Needed 200,000 times a year, this is the visible lower casing of a wall air conditioner, with an air outlet from x −343 to 343 that starts 104 mm forward of the wall. From the middle of the underside at the wall (x right, y forward, z up), it meets the upper casing, 780 wide with 3 mm walls, along a seam that rises evenly from z 66.5 at y 205 to z 68.6 at the wall, with catch grooves inside its ends at z 86, from the rear to y 119, and takes two upward screws at x −358 and 326, y 12, hidden by snap-in caps 57 wide and 45 deep, centred on x −349 and 326. Its right end holds a display board (x 350 to 382, z 29 to 69, y 160) with a receiver, two lamps and a button, and lets an 8.5 mm cord out at the rear; pipes must be able to leave to the left or downward, and the underside, carrying only itself, must not visibly sag.

HIPS, injection-moulded with 2.5 mm walls, gives a white visible face at low cost. The hard part is the strip behind the outlet: 104 wide and 684 long between screws. Plain, it would sag wL⁴/384EI = 6 mm even with stiff ends. A rib 22 high and a rear flange 15 high raise its stiffness about 55 times, and the sag drops below 1 mm; creep needs a test.

A lip inside the seam lines up the two casings, and a 0.7 mm barb at each end snaps into the grooves. The screw heads sit in shallow pockets made for caps.

Two places are thinned to 1.2 mm, one in the left end and one at the right of the underside, for the installer to break out for pipes. A hood above the display board keeps drips off it, and a notch passes the cord.

The part in FreeCAD (millimetres):

```python
"""Under cover. The cheeks and the underside. The wall is y = 0 and forward is -y, so the brief's y values are negative here; "frame" is the upper casing."""

import math
import FreeCAD as App
import Part
from FreeCAD import Vector

WALL, DRAFT = 2.5, 0.6
LEAN = math.tan(math.radians(DRAFT))
SMALL_PILOT = 2.3
HALF, TOP, RIM, FRONT = 390, 280, -0.5, -208
FRAME_WALL = 3  # the frame fills from one sprue
CREASE = (-205, 66.5)
SEAM = CREASE[1]  # between frame and under cover
BELLY = [(0, 0), (-143, 8.4, 70), (-179, 31, 110), CREASE]
PROFILE = BELLY + [(FRONT, 81), (FRONT, 237, 4), (-164, TOP - 164 * LEAN, 8), (0, TOP)]
OUTLET, LIP = 343, -104  # half width and rear edge of the outlet
RETURN_DEEP, RETURN_T = 8, 1.8  # the outlet's side walls
LAP_OFF, LAP_Y, LAP_Z = (FRAME_WALL + 0.2, FRAME_WALL + 2), (-201, -100), (-4, 5)  # the under cover's lip inside the frame, about the seam
COVER_HOOK_Y, COVER_HOOK_Z, COVER_BARB = (LAP_Y[1] - 16, LAP_Y[1]), 86, 0.7
KNOCKOUT_T, KNOCKOUT_Y, KNOCKOUT_X, KNOCKOUT_Z = 1.2, -58, (225, 285), (13, 60)  # for piping downward or to the left
RIB_HALF = 340  # a rib and a rear flange carry the underside from cheek to cheek, clear of the knock-out
BELLY_RIBS = [((-RIB_HALF, RIB_HALF), (-64.5, -63.5), 28), ((-RIB_HALF, KNOCKOUT_X[0] - 2), (RIM - WALL, 0), 18)]  # xs, ys at the tip, z of the tip
HEADER, HEADER_Z = -200, (72, 90)  # the frame's set-back strip over the outlet
CAP_X = (-349, 326)
CAP_W = 57
CAP_DEEP = 45
CAP_SEAT = 4.6
CAP_PAD = 6.3
CAP_SCREWS, CAP_LEG = [(-358, -12), (326, -12)], (21, -7)
WINDOW_X, WINDOW_Z = (349, 382), (28.5, 42.3)
LAMPS, LAMP_D, BUTTON, BUTTON_D = [(356.5, 57.5), (374.5, 57.5)], 2.5, (375, 49.5), 6
DISPLAY_Y = -160
DISPLAY_X = (350, 382.5)
DISPLAY_SCREWS = [(355, 65), (376, 65)]
HOOD_Z = 70.2
BOARD_T = 1.6
CORD_D = 8.5


def outline(points, x):
    """A closed outline; a point's third value is the radius of its corner."""
    corners = [Vector(x, p[0], p[1]) for p in points]
    edges, last = [], corners[0]
    for p, a, corner, b in zip(points[1:], corners, corners[1:], corners[2:] + corners[:1]):
        if len(p) == 3 and p[2] > 0:
            u = (corner - a).normalize()
            v = (b - corner).normalize()
            turn = u.getAngle(v) / 2
            reach = p[2] * math.tan(turn)
            start, end = corner - u * reach, corner + v * reach
            middle = corner + (v - u).normalize() * (p[2] / math.cos(turn) - p[2])
            edges.append(Part.LineSegment(last, start).toShape())
            edges.append(Part.Arc(start, middle, end).toShape())
            last = end
        else:
            edges.append(Part.LineSegment(last, corner).toShape())
            last = corner
    edges.append(Part.LineSegment(last, corners[0]).toShape())
    return Part.Face(Part.Wire(edges))


def inset(points, d):
    """The section d to the right of an open one."""
    ways = [(Vector(*b[:2]) - Vector(*a[:2])).normalize() for a, b in zip(points, points[1:])]
    out = []
    for p, u, v in zip(points, ways[:1] + ways, ways + ways[-1:]):
        q = Vector(*p[:2]) + (u + v).cross(Vector(0, 0, 1)) * (d / (1 + u.dot(v)))
        out.append((q.x, q.y, *(r + d * math.copysign(1, u.cross(v).z) for r in p[2:])))
    return out


def across(points, x0=-400, x1=400):
    """A section drawn out along the unit."""
    return outline(points, x0).extrude(Vector(x1 - x0, 0, 0))


def block(xs, ys, zs):
    sizes = [abs(b - a) for a, b in (xs, ys, zs)]
    return Part.makeBox(*sizes, Vector(min(xs), min(ys), min(zs)))


def drafted(xs, ys, zs, axis="y", grow=1):
    """A block that has its sizes at the first of its two values along the axis (y or z), and widens (grow 1) or narrows (-1) by the draft toward the second."""
    if axis == "y":
        (start, end), depths = ys, zs
    else:
        (start, end), depths = zs, [-y for y in ys]
    more = grow * LEAN * abs(end - start)
    low, high = (0, more) if start < end else (more, 0)
    x0, x1 = sorted(xs)
    y0, y1 = sorted((start, end))
    z0, z1 = sorted(depths)
    wedge = Part.makeWedge(
        x0 - low, y0, z0 - low, z0 - high, x0 - high, x1 + low, y1, z1 + low, z1 + high, x1 + high
    )
    if axis == "z":
        wedge.rotate(Vector(0, 0, 0), Vector(1, 0, 0), 90)
    return wedge


def about(middle, size):
    return middle - size / 2, middle + size / 2


def cone(start, length, d, grow=1):
    """A drafted pin or hole toward the front."""
    pin = Part.makeCone(d / 2, d / 2 + grow * LEAN * length, length, Vector(*start), Vector(0, -1, 0))
    pin.rotate(Vector(*start), Vector(0, 1, 0), 180)  # the seam edge on top, where a pin has its rib
    return pin


def plan(d=0):
    """The drafted sides of frame and under cover."""
    return drafted((d - HALF, HALF - d), (RIM + bool(d), -230), (-20, 300), "y", -1)


def frame_body(d):
    """Frame and under cover as one solid (d = 0), or the room inside a wall of d."""
    body = across(inset(PROFILE, d)).common(plan(d))
    if not d:
        body = body.makeFillet(3, [e for e in body.Edges if e.CenterOfMass.y < RIM - 1])
    return body.cut(drafted((-OUTLET - d, OUTLET + d), (HEADER + d, -230), (40, HEADER_Z[1] + d)))


def along_seam(zs, ys=(-230, 5)):
    """All that lies between two heights over the seam, which rises toward the wall by the draft."""
    return across([(y, SEAM + z + LEAN * (y - CREASE[0])) for y, z in zip((*ys, *ys[::-1]), (zs[0], zs[0], zs[1], zs[1]))])


def cover_room():
    """The room in the under cover, less the outlet's side walls and with the knock-outs' thin places."""
    half = OUTLET - 1 + RETURN_T
    returns = drafted((-half, half), (LIP, -230), (-10, SEAM + 5)).cut(across(inset(PROFILE, RETURN_DEEP)))
    side = plan(KNOCKOUT_T).common(block((-400, 5 - HALF), (1, KNOCKOUT_Y), KNOCKOUT_Z))
    bottom = across(inset(PROFILE, KNOCKOUT_T), *KNOCKOUT_X).common(block(KNOCKOUT_X, (1, KNOCKOUT_Y), (0, 10)))
    return frame_body(WALL).cut(returns).fuse(side).fuse(bottom)


# the wall round the room, below the seam, with the outlet
cover = (
    frame_body(0)
    .cut(cover_room())
    .cut(drafted((1 - OUTLET, OUTLET - 1), (LIP, -230), (-10, HEADER_Z[0] - 1)))
    .cut(block((-400, 400), (CREASE[0] + 0.6, -220), about(SEAM, 1)))
    .common(along_seam((-TOP, 0)))
)

# the lip inside the frame, with its hooks
inner = across(inset(PROFILE, 1))
root = plan(1).common(along_seam((LAP_Z[0], 0), (-230, LAP_Y[1]))).common(inner)
lap = plan(LAP_OFF[0]).common(
    along_seam((0, LAP_Z[1]), LAP_Y).fuse(along_seam((0, COVER_HOOK_Z + 3 - SEAM), COVER_HOOK_Y))
)
inside_lap = plan(LAP_OFF[1]).common(block((-400, 400), (1, LAP_Y[0] + LAP_OFF[1] - LAP_OFF[0]), (0, TOP)))
for piece in (root, lap):
    cover = cover.fuse(piece.cut(inside_lap).cut(block(about(0, 2 * OUTLET + 8), (0, -230), (0, TOP))))
tip = HALF + LEAN * COVER_HOOK_Y[1] - FRAME_WALL + COVER_BARB
barb = [(-1.7, 0), (0, 0), (0, 0.5), (-1.1, 3.8), (-1.7, 3.8)]
for s in (-1, 1):
    section = Part.makePolygon(
        [Vector(s * (tip + x), COVER_HOOK_Y[1], COVER_HOOK_Z + z) for x, z in barb + barb[:1]]
    )
    way = Vector(-s * LEAN, -1, 0) * (COVER_HOOK_Y[1] - COVER_HOOK_Y[0])
    cover = cover.fuse(Part.Face(section).extrude(way))

for xs, ys, z in BELLY_RIBS:
    cover = cover.fuse(drafted(xs, ys, (z, 0), "z").common(plan()).common(inner))

for x, screw in zip(CAP_X, CAP_SCREWS):
    cover = cover.fuse(drafted(about(x, CAP_W + 5), (RIM, -100), (-5, CAP_PAD)).common(inner))
    w, y, r = CAP_W / 2 + 0.3, -CAP_DEEP - 0.3, 9 + 0.3
    seat = drafted((x - w, x + w), (y, 0), (-2, CAP_SEAT), "z", -1)
    for s in (-1, 1):  # its round front corners
        centre = Vector(x + s * (w - r), y + r, -2)
        corner = Part.makeCone(r, r - LEAN * (CAP_SEAT + 2), CAP_SEAT + 2, centre, Vector(0, 0, 1), 90)
        corner.rotate(centre, Vector(0, 0, 1), 180 if s < 0 else 270)
        seat = seat.cut(block((centre.x, x + s * (w + 1)), (y - 1, centre.y), (-3, CAP_SEAT + 1))).fuse(corner)
    cover = cover.cut(seat)
    cover = cover.cut(Part.makeCylinder(3.2 / 2, 10, Vector(*screw, 0)))
    for s in (-1, 1):
        cover = cover.cut(block((x + s * (CAP_LEG[0] - 1.5), x + s * (CAP_LEG[0] + 0.5)), about(CAP_LEG[1], 6), (0, 10)))

# window, lamps and button
cover = cover.cut(
    drafted(WINDOW_X, (-165, -200), about(sum(WINDOW_Z) / 2, WINDOW_Z[1] - WINDOW_Z[0] - 0.3))
)
for x, z in LAMPS:
    cover = cover.cut(cone((x, -185, z), 20, LAMP_D))
cover = cover.cut(cone((BUTTON[0], -180, BUTTON[1]), 20, BUTTON_D + 0.2))

board = DISPLAY_Y - BOARD_T
behind = across(inset(PROFILE, 1.5)).common(block((0, HALF - 6), (0, LAP_Y[0] + 1), (0, TOP)))
hood = drafted((DISPLAY_X[0] - 0.3, HALF), (DISPLAY_Y + 8, -210), about(HOOD_Z, 1.3))
cover = cover.fuse(hood.common(behind))  # keeps drips off the display board
for x, z in DISPLAY_SCREWS:
    cover = cover.fuse(cone((x, board, z), 45, 5.8).common(behind))
    cover = cover.fuse(drafted(about(x, 4), (board, -210), (z, HOOD_Z - 0.3)).common(behind))
    cover = cover.cut(cone((x, board, z), 10, SMALL_PILOT + 0.1, -1))

# cord notch
cover = cover.cut(drafted((HALF - 5, HALF + 1), (-15, 1), (3.5, 4 + CORD_D)))

result = cover.removeSplitter()
Part.show(result)
```
